A hand orthosis has a hard plate strapped on the back of the wrist. This part lies between plate and bare skin.

- The plate's underside is flat, 30 × 30 mm. Datum: its middle, x toward the fingers, y toward the little finger.
- A 3.6 mm hole at the datum lets a screwdriver reach the screw of a dial on top of the plate. It must stay usable with this part fitted.
- A slot in the plate, 4.2 mm wide, runs along y = −5.7 from x = −10 to the front edge. A 4 mm tube bows down into it when the wrist lifts, and needs the same room here.
- The strap presses the plate on for a whole day; the skin may have little feeling and may sweat.
- Ten a year.

The plate is flat and the wrist is not, so something soft has to make up the difference. I take 2 mm sheet of closed-cell polyethylene foam made for lining orthoses, which soaks up no sweat. It is cut by laser, which needs no tool for ten pieces a year. Neoprene and PVC foam must stay out of the laser, where they give off hydrogen chloride.

The outline is 34 × 30 mm with 2 mm corners. It reaches 2 mm past the plate's front and rear edges, so small errors in sticking it on leave neither edge bare, and it is flush at the sides, where the plate's ears for the strap begin. A pad that stayed 1 mm inside the front and rear edges and 2 mm inside the sides would leave a rim of hard plate bare, which can press on skin that doesn't feel it.

A 3.6 mm hole in the middle continues the screwdriver's way. The slot is 4.2 mm wide, like the plate's. It starts with a round end at x = −10 and runs out through the front edge, so the tube can bow down through the foam as well. That leaves two tongues in front, joined by the uncut strip behind the slot.

The part in FreeCAD (millimetres):

```python
"""Wrist pad. Origin in the middle of its skin side; the plate's underside, with the brief's datum, lies at z = 2."""

import FreeCAD as App
import Part
from FreeCAD import Vector

TUBE_SEAT = 4.2
WRIST_PLATE = 30
CHANNEL_PITCH = 5.7
CHANNEL_HOLD = 5  # from the plate's rear edge to the start of its slot
PAD_T = 2  # closed-cell polyethylene foam
PAD_OVERHANG = 2  # past the plate's front and rear edges; also the corners' radius, so that the plate's own corners stay covered
DRIVER_HOLE = 3.6
WRIST_CHANNELS = [(k - 2) * CHANNEL_PITCH for k in range(5)]

length = WRIST_PLATE + 2 * PAD_OVERHANG
pad = Part.makeBox(length, WRIST_PLATE, PAD_T, Vector(-length / 2, -WRIST_PLATE / 2, 0))
corners = [e for e in pad.Edges if e.BoundBox.ZLength > PAD_T / 2]
pad = pad.makeFillet(PAD_OVERHANG, corners)

driver_hole = Part.makeCylinder(DRIVER_HOLE / 2, PAD_T + 2, Vector(0, 0, -1))

# The slot has a round end and runs out through the pad's front edge
r = TUBE_SEAT / 2
y = WRIST_CHANNELS[1]
x_start = -WRIST_PLATE / 2 + CHANNEL_HOLD
x_end = length / 2 + 5
a = Vector(x_start + r, y + r, -1)
b = Vector(x_start + r, y - r, -1)
c = Vector(x_end, y - r, -1)
d = Vector(x_end, y + r, -1)
outline = Part.Wire([
    Part.Arc(a, Vector(x_start, y, -1), b).toShape(),
    Part.LineSegment(b, c).toShape(),
    Part.LineSegment(c, d).toShape(),
    Part.LineSegment(d, a).toShape(),
])
slot = Part.Face(outline).extrude(Vector(0, 0, PAD_T + 2))

result = pad.cut(driver_hole).cut(slot)
Part.show(result)
```
